Process gas, possibly corrosive and anywhere from vacuum to 310 kPa absolute, reaches a gauge's nickel-alloy sensor capsule through this part, which must add no leak above 1e-9 mbar l/s. Measured from the stop in the capsule's 12.74 mm socket, the socket is 4.5 mm deep with a lip about 1 mm thick, an oven neck of 12.8 mm bore at 45 °C follows up to 15.5 mm, and a clamping collar of 12.74 mm bore at room temperature, 15-40 °C, runs from 22.7 to 40.2 mm, where the box ends. Beyond that the customer's fitting for 12.7 mm tube needs at least 25 mm, and 1,000 parts are made a year.

One plain tube can serve the fitting, the collar, the oven and the weld, because all four take the same 12.7 mm outside. It is sawn from drawn tube of nickel alloy 625 and turned to size. The alloy resists the gas and welds to the capsule without a change of metal.

The wall is 0.85 mm, close to the socket's lip, so both edges melt evenly. Pressure asks for far less: 0.31 x 5.5 / 0.85 = 2 MPa. A thin wall also saves heat. Between oven and collar are 7.2 mm of tube, which pass 10 W/mK x 31.6 mm² / 7.2 mm = 0.044 W/K; a 1.5 mm wall would pass two thirds more.

At 77 mm long, the tube stands 36.8 mm out of the box, more than the fitting's 25 mm. Both outer edges have a 0.3 mm chamfer, which leads the tube into socket and fitting.

The model, in CadQuery:

```python
"""Port tube."""

import cadquery as cq

TUBE_D, TUBE_WALL, TUBE_LEAD = 12.7, 0.85, 0.3  # 1/2 in tube end for a compression fitting or quick coupling
TUBE_BORE = TUBE_D - 2 * TUBE_WALL
PROCESS_TIP = -113
PLENUM = 3
TUBE_STOP = 0.5
FOIL_X = -32.5
PROCESS_L = FOIL_X - PLENUM - TUBE_STOP - PROCESS_TIP

length = PROCESS_L

tube = (
    cq.Workplane("XY")
    .circle(TUBE_D / 2)
    .circle(TUBE_BORE / 2)
    .extrude(length)
    .edges(cq.selectors.RadiusNthSelector(-1))
    .chamfer(TUBE_LEAD)
)

result = tube
```
